Main body of one fork of a 1,000 kg pallet truck. Datum: floor with forks down, the fork's centre line, and the pallet's stop face; the finished tip is 1,150 from it.

- Pallet opening: 125 to the inner side, 102.5 to the outer, 100 high.
- Rocker pivot at 850, 31 high, in bushes 23 outside.
- Rollers 82 x 70 at 924 and 1,014, axles 41 high.
- Rod eye at 837, its top 84 high. As the forks lift it swings 45 back along the fork, over the pivot, where its top is level with 86.
- A crank arm 15 thick swings through the heel on the centre line, from 75 ahead of the stop forward.
- The upright stands on top, up to 135 ahead of the stop.
- A 6 mm nose band, outside radius 82.5, closes the tip; bars 40 x 8 stiffen the lower edges.
- A cable grommet for a 12 hole sits 51 ahead of the stop, 30 right.

Load: 5 kN spread along it; 11 kN lengthways and 3.8 kN up at the pivot. 240 a year.

The rods and rollers must live inside a fork that still enters a 100 mm opening, so the section is a channel, open below. I laser cut 6 mm S355 and bend it twice. It is 165 wide, with its top at 86, which leaves 20 mm on the outer side and 14 above.

The sides are 45 deep for most of the length. The pivot sits only 31 off the floor, so there they drop to 10 and leave 9.5 mm of steel under the bush. On the sheet alone the pivot's 11.6 kN, shared by two sides, would press with 5,800/(23 x 6) = 42 MPa; bosses welded inside lengthen the seats. The two seats are reamed in line after welding.

The top's underside is at 80, but the rollers reach 82 and the rod eye, as it swings over the pivot, 86, flush with the top. So the rollers share one window and the eye has another, 56 long for its swing. A 24 mm slot at the heel gives the crank arm 4.5 a side. The top ends in a half disc of radius 76.5 that fits inside the nose band. Window edges near the pallet are broken 0.3.

CAD program (FreeCAD, mm):

```python
"""Fork. x runs to the tip, y to the right as seen from the tip, and z up from the floor; y = 0 is the fork's centre line, and the pallet's stop face is at x = 65."""

import FreeCAD as App
import Part
from FreeCAD import Vector

EDGE = 0.3  # cut edges that a hand meets are broken so far, by brushing the flat blank; with edge=0 a piece is as the laser leaves it
FORK_W = 165
FORK_T = 6
FORK_BEND = 10
FORK_TOP, FORK_UNDER, FORK_KEEL = 86, 41, 10
HEEL_X, BACK_X, PALLET_X, FORK_LENGTH = -80, 45, 65, 1150  # a pallet goes on as far as PALLET_X
NOSE_R = FORK_W / 2 - FORK_T
NOSE_X = PALLET_X + FORK_LENGTH - FORK_T - NOSE_R
NOSE_LEG = 15
NOSE_LOW = 44
LEAD_HOLE, LEAD_HOLE_D = (14, 30), 12
ROCKER_PIN = (915, 31)
BUSH_D = 23


def mirrored(*points):
    """An outline from its half on the +y side."""
    return [*points, *[(x, -y) for x, y in points[::-1]]]


def break_edges(shape, edges, edge):
    """Chamfers cut edges of the shape."""
    return shape.makeChamfer(edge, edges) if edge else shape


edge = EDGE

half, end = FORK_W / 2, NOSE_X - NOSE_LEG
bend_y, bend_z = half - FORK_BEND - FORK_T, FORK_TOP - FORK_BEND - FORK_T  # the bend's axis

# side, up to the bend
side = [(HEEL_X, bend_z), (HEEL_X, FORK_UNDER), (682, FORK_UNDER), (838, FORK_KEEL), (995, FORK_KEEL), (1095, NOSE_LOW), (end, NOSE_LOW), (end, bend_z)]
points = [Vector(x, half, z) for x, z in side]
flank = Part.Face(Part.makePolygon(points + points[:1])).extrude(Vector(0, -FORK_T, 0))
rims = [e for e in flank.Edges if e.BoundBox.YLength < 0.01 and e.CenterOfMass.z < bend_z - 0.01]
flank = break_edges(flank, rims, edge)

# bend between top and side
points = [Vector(x, bend_y, z) for x, z in ((HEEL_X, FORK_TOP - FORK_T), (end, FORK_TOP - FORK_T), (end, FORK_TOP), (HEEL_X, FORK_TOP))]
bend = Part.Face(Part.makePolygon(points + points[:1])).revolve(Vector(0, bend_y, bend_z), Vector(-1, 0, 0), 90)

# top with the round nose
outline = mirrored((NOSE_X, NOSE_R), (end + FORK_BEND, NOSE_R), (end, bend_y), (HEEL_X, bend_y))  # relieved for the bends
points = [Vector(x, y, FORK_TOP) for x, y in outline]
nose = Part.Arc(points[-1], Vector(NOSE_X + NOSE_R, 0, FORK_TOP), points[0]).toShape()
top = Part.Face(Part.Wire(Part.makePolygon(points).Edges + [nose])).extrude(Vector(0, 0, -FORK_T))
rims = [e for e in top.Edges if e.BoundBox.XMax < HEEL_X + 0.01 and e.BoundBox.ZLength < 0.01]
top = break_edges(top, rims, edge)

for x0, x1, width in ((962, 1104, 82), (886, 942, 88), (HEEL_X - 10, 8, 24)):  # wheels, rod eye, crank arm
    slot = Part.makeBox(x1 - x0, width, FORK_T, Vector(x0, -width / 2, FORK_TOP - FORK_T))
    slot = slot.makeFillet(5, [e for e in slot.Edges if e.BoundBox.ZLength > FORK_T / 2])
    top = top.cut(slot)
top = top.cut(Part.makeCylinder(LEAD_HOLE_D / 2, FORK_T, Vector(*LEAD_HOLE, FORK_TOP - FORK_T)))
rims = [
    e for e in top.Edges
    if e.BoundBox.ZLength < 0.01 and BACK_X < e.CenterOfMass.x < end and abs(e.CenterOfMass.y) < bend_y - 1
]
top = break_edges(top, rims, edge)

others = [s.mirror(Vector(0, 0, 0), Vector(0, 1, 0)) for s in (flank, bend)]
fork = top.multiFuse([flank, bend] + others)
fork = fork.cut(Part.makeCylinder(BUSH_D / 2, FORK_W, Vector(ROCKER_PIN[0], -half, ROCKER_PIN[1]), Vector(0, 1, 0)))

result = fork.removeSplitter()
Part.show(result)
```
